Under the ceramic heater pot of a melting furnace lies an insulating floor, which also centres the pot. Heights are from the steel chamber bottom; x points right, y rearward.

- Chamber bore: 175 mm.
- Pot: 103 mm across, underside at 23.5 mm, top at 166 mm. It brings about 50 N of weight, and a soft gasket's pressure.
- Blanket 136 mm high stands round the pot, level with its top.
- Sheaths of 7 mm pass at (-68.8, ±10.1), sensors of 6 mm at (0, ±41).
- From the front sheath, a 3 mm lead turns in to the pot 27 mm up.
- M4 screw ends with 7.9 mm nuts rise up to 4.3 mm at (±56, ±56) and (38, 66).
- Rivet nuts stand 7 mm into the bore at the front and 119° to either side, at two heights. The floor must lift out past them.
- Pot at up to 1,340 °C (estimate); 3,000 floors a year.

The floor must insulate and still hold the pot at a set height, so it is rigid ceramic fibre board, not blanket. The load is slight: 50 N of weight on the pot's 8,300 mm² is 0.006 MPa, and the gasket is soft. Board is routed and drilled without a mould. It must be ordered in the 1,400 °C grade: common board is classed for 1,260 °C, and would shrink and let the pot sink at 1,340 °C.

The disc is 174.6 mm across, 0.2 mm a side less than the bore. It is 30 mm thick, which puts the blanket's top level with the pot's (166 - 136). A 105 mm seat, 6.5 mm deep, centres the pot within 1 mm and leaves 23.5 mm of board beneath it.

The lead leaves the pot below the seat's rim. A slot 14 mm wide, as deep as the seat, lets it out to its sheath.

Three edge notches, 14 mm wide and 14 mm deep, run through the full thickness. Without them the rivet nuts would trap the floor when a worn heater is lifted out.

Sheaths and sensors share 7.5 mm holes. Five pockets underneath, 10 mm wide and 5 mm deep, clear the nuts and screw ends.

The part in CadQuery (millimetres):

```python
"""Floor."""

from math import atan2, degrees
import cadquery as cq

EARTH_AT = (38, 66)
CHAMBER_SCREWS = 112
GUARD_D = 200
GUARD_T = 1
GUARD_PITCH = 23
GUARD_NUT_ROOM = 14
FIBRE_D, FLOOR_H, FLOOR_SEAT, FLOOR_POCKET, FLOOR_SLOT = 174.6, 30, 6.5, (10, 5), 14
CARRIER_D = 103
RIB_R = 41
BLANKET = 12
COIL_GAP = 20
TAIL_R = 2
SHEATH_D = 7
COIL_START = 180 + COIL_GAP / 2
LEAD_R = CARRIER_D / 2 + 1.5 * BLANKET  # the leads run down in the middle one of the blanket's three layers
ANCHORS = [cq.Location((0, 0, 0), (0, 0, 1), COIL_START) * cq.Location((0, -TAIL_R, 0)),  # of the front (short) and the rear (long) lead, on the pot; x points outward
           cq.Location((0, 0, 0), (0, 0, 1), -COIL_START) * cq.Location((0, TAIL_R, 0))]
GUARD_STEP = degrees(GUARD_PITCH / (GUARD_D / 2 - GUARD_T / 2))
GUARD_SCREWS = [k * GUARD_STEP for k in (0, 9, -9)]  # angle
PROPS = [(i * CHAMBER_SCREWS / 2, j * CHAMBER_SCREWS / 2) for i in (-1, 1) for j in (-1, 1)]
LEADS = [(anchor * cq.Location((LEAD_R, 0, 0))).toTuple()[0][:2] for anchor in ANCHORS]
PROBES = [(0, -RIB_R), (0, RIB_R)]  # the two sensors


def holes(d, places, depth):
    return cq.Workplane("XY").pushPoints(places).circle(d / 2).extrude(depth)


SEAT_D, SHEATH_HOLE, FLOOR_POCKETS = CARRIER_D + 2, SHEATH_D + 0.5, [*PROPS, EARTH_AT]
SEAM_ANGLE = degrees(atan2(LEADS[1][1], LEADS[1][0]))

floor = cq.Workplane("XY").circle(FIBRE_D / 2).extrude(FLOOR_H)
for a in GUARD_SCREWS:  # it passes the rivet nuts
    floor = floor.cut(
        cq.Workplane("XY")
        .transformed(rotate=(0, 0, a))
        .center(0, -FIBRE_D / 2)
        .slot2D(2 * GUARD_NUT_ROOM, GUARD_NUT_ROOM, 90)
        .extrude(FLOOR_H)
    )

seat = cq.Workplane("XY", origin=(0, 0, FLOOR_H - FLOOR_SEAT)).circle(SEAT_D / 2).extrude(FLOOR_SEAT)
lead_way = (  # way for the short lead
    cq.Workplane("XY", origin=(0, 0, FLOOR_H - FLOOR_SEAT))
    .transformed(rotate=(0, 0, -SEAM_ANGLE))
    .center(LEAD_R / 2, 0)
    .slot2D(LEAD_R + FLOOR_SLOT, FLOOR_SLOT)
    .extrude(FLOOR_SEAT)
)
floor = floor.cut(seat.union(lead_way))
floor = floor.cut(holes(SHEATH_HOLE, LEADS + PROBES, FLOOR_H))
floor = floor.cut(holes(FLOOR_POCKET[0], FLOOR_POCKETS, FLOOR_POCKET[1]))  # room for the clinch nuts

result = floor
```
